A small robot arm's shoulder hangs between two upright supports on a turning floor. This is the right-hand one; 400 a year. Positions are forward/up from the shoulder axis, in mm.
- Floor: 79 below; M4 screws from below at 10 and 26 forward; a 6 mm dowel, 6.5 proud, at 12 behind.
- Gearbox, outside: pilot 22 × 2, M3 threads on a 28 circle at 0°, 90°, 180° and 270°, shaft 8 × 21.5. The arm's 13 mm long hub starts 0.5 from the inner face.
- Cross-tie, inside: M4 thread at -10/-29; 3 mm dowels, 4 proud, at -10/-22.5 and -10/-35.5. They set the tool's level.
- A 6 × 12 mm dowel at radius 22, 106.5° from forward, stops the arm; it must stand 5.5 proud inside.
- Covers: M4 stud at 0/-39, outside; M3 screws into the front edge, 32 forward, at -35.5 and -59.
- Drive torque 8.3 N m.
- It must come off sideways with its drive.

The shaft fixes the thickness. With 8 mm of plate and the 0.5 mm gap, 13 mm of the 21.5 mm shaft is left, which fills the hub. I mill it from 6061 plate, from both faces and two edges, and anodise it black.

To let it leave sideways, the foot has no dowel hole but a slot 6.04 mm wide, open through the full thickness. It still fixes the cheek fore and aft, and two M4 threads 15 mm deep hold it down. At 8.3 N m the rear screw, 22 mm from the front edge, would see at most about 380 N.

The gearbox's pilot sits in a recess 2.5 mm deep, and its four screws are sunk from inside, clear of the arm. The upper tie dowel has a round hole. The lower one has a slot with 0.3 mm of travel up and down, so the pair sets the angle without fighting over its spacing. The stop's dowel gets a blind hole 7 mm deep, for the 6.5 mm that it must sink. The front top corner is bevelled.

CAD program (OpenSCAD, mm):

```openscad
// Right cheek. It locates the web, and holds the upper arm's stop.

$fn = 96;
eps = 0.01;

CLEAR_3 = 3.4;  // clearance holes, ISO 273
CLEAR_4 = 4.5;
COUNTERBORE_3 = [6, 3.2];  // diameter and depth for socket heads
COUNTERBORE_4 = [8, 4.4];
LEAD = 0.3;  // lead-in of seats, spigots and shaft ends
SLIP = 0.02;  // off a shaft that slides into a reamed hole
PRESS = 0.01;  // undersize of the reamers for pressed dowels, and for the seats of bearings that are captive
DOWEL_SLOT_TRAVEL = 0.3;  // where a spigot or another dowel already locates a piece, a dowel stands in a short slot
SHOULDER = [90, 136];
FLOOR_Z = 47;
FLOOR_T = 10;
FLOOR_TOP = FLOOR_Z + FLOOR_T;
CHEEK_T = 8;
// from the shoulder axis
CHEEK_FRONT = 32;
CHEEK_REAR = 22;
CHEEK_TOP = 28;
CHEEK_BEVEL = 14;
CHEEK_CORNER_R = 10;
CHEEK_SCREWS = [10, 26];
CHEEK_SCREW_DEPTH = 15;
CHEEK_DOWEL = -12;
DOWEL_D = 6;
SHAFT_PORT = 12;
FOOT_SLOT_W = DOWEL_D + 2 * SLIP;
FOOT_SLOT_H = 10;
FOOT_SLOT_R = 2.6;
WEB_FRONT = 84;
WEB_T = 8;
WEB_SCREW = 107;
WEB_DOWELS = [100.5, 113.5];
ARM_STOP_R = 22;
ARM_STOP_ANGLE = 106.5;
ARM_STOP_HOLE = 7;
FRONT_SCREWS = [77, 100.5];
FRONT_SCREW_DEPTH = 9;
POST_SCREW = 97;
PILOT_D = 22;
PILOT_H = 2;
HUB_DOWEL_D = 3;

foot = FLOOR_TOP - SHOULDER[1];
middle = -CHEEK_T / 2;
through = CHEEK_T + eps;

// A place on the middle of the web's end, from the shoulder axis.
function web_end(height, z = 0) =
    [WEB_FRONT - WEB_T / 2 - SHOULDER[0], height - SHOULDER[1], z];

// A lead-in cone that narrows to the diameter along z.
module lead_in(diameter) {
    translate([0, 0, -eps])
        cylinder(h = LEAD + eps, r1 = diameter / 2 + LEAD + eps, r2 = diameter / 2);
}

// A hole that starts at the origin and runs along z.
module hole(diameter, depth, lead = false, counterbore = undef) {
    translate([0, 0, -eps])
        cylinder(h = depth + eps, d = diameter);
    if (lead)
        lead_in(diameter);
    if (counterbore != undef)
        translate([0, 0, -eps])
            cylinder(h = counterbore[1] + eps, d = counterbore[0]);
}

// A slot with a lead-in, along y: its flanks hold a dowel, and its length takes up the scatter of that dowel's distance.
module dowel_slot(diameter, depth) {
    ends = [-DOWEL_SLOT_TRAVEL / 2, DOWEL_SLOT_TRAVEL / 2];
    hull()
        for (y = ends)
            translate([0, y, 0])
                hole(diameter + SLIP, depth);
    hull()
        for (y = ends)
            translate([0, y, 0])
                lead_in(diameter + SLIP);
}

module cheek_profile() {
    difference() {
        hull() {
            polygon([
                [-CHEEK_REAR, foot],
                [CHEEK_FRONT, foot],
                [CHEEK_FRONT, CHEEK_TOP - CHEEK_BEVEL],
                [CHEEK_FRONT - CHEEK_BEVEL, CHEEK_TOP],
                [CHEEK_CORNER_R - CHEEK_REAR, CHEEK_TOP],
                [-CHEEK_REAR, CHEEK_TOP - CHEEK_CORNER_R]
            ]);
            translate([CHEEK_CORNER_R - CHEEK_REAR, CHEEK_TOP - CHEEK_CORNER_R])
                circle(r = CHEEK_CORNER_R);
        }
        translate([CHEEK_DOWEL, foot])
            hull() {
                translate([-FOOT_SLOT_W / 2, -eps])
                    square([FOOT_SLOT_W, eps]);
                for (side = [-1, 1])
                    translate([side * (FOOT_SLOT_W / 2 - FOOT_SLOT_R), FOOT_SLOT_H - FOOT_SLOT_R])
                        circle(r = FOOT_SLOT_R);
            }
    }
}

// Forward is x and up is y from the shoulder axis; the gearbox sits on z = 0.
difference() {
    translate([0, 0, -CHEEK_T])
        linear_extrude(CHEEK_T)
            cheek_profile();

    // gearbox pilot, shaft and screws
    rotate([180, 0, 0]) {
        hole(PILOT_D, PILOT_H + 0.5, lead = true);
        hole(SHAFT_PORT, through);
    }
    for (a = [0 : 90 : 270])
        rotate([0, 0, a])
            translate([28 / 2, 0, -CHEEK_T])
                hole(CLEAR_3, through, counterbore = COUNTERBORE_3);

    // web and post screws
    translate(web_end(WEB_SCREW))
        rotate([180, 0, 0])
            hole(CLEAR_4, through, counterbore = COUNTERBORE_4);
    translate([0, POST_SCREW - SHOULDER[1], -CHEEK_T])
        hole(4, through);

    // screws in the foot and the front edge
    for (f = CHEEK_SCREWS)
        translate([f, foot, middle])
            rotate([-90, 0, 0])
                hole(4, CHEEK_SCREW_DEPTH);
    for (z = FRONT_SCREWS)
        translate([CHEEK_FRONT, z - SHOULDER[1], middle])
            rotate([0, -90, 0])
                hole(3, FRONT_SCREW_DEPTH);

    // web dowels
    translate(web_end(WEB_DOWELS[1], -CHEEK_T))
        hole(HUB_DOWEL_D, through, lead = true);
    translate(web_end(WEB_DOWELS[0], -CHEEK_T))
        dowel_slot(HUB_DOWEL_D, through);

    // arm stop
    translate([ARM_STOP_R * cos(ARM_STOP_ANGLE), ARM_STOP_R * sin(ARM_STOP_ANGLE), -CHEEK_T])
        hole(DOWEL_D - PRESS, ARM_STOP_HOLE, lead = true);
}
```
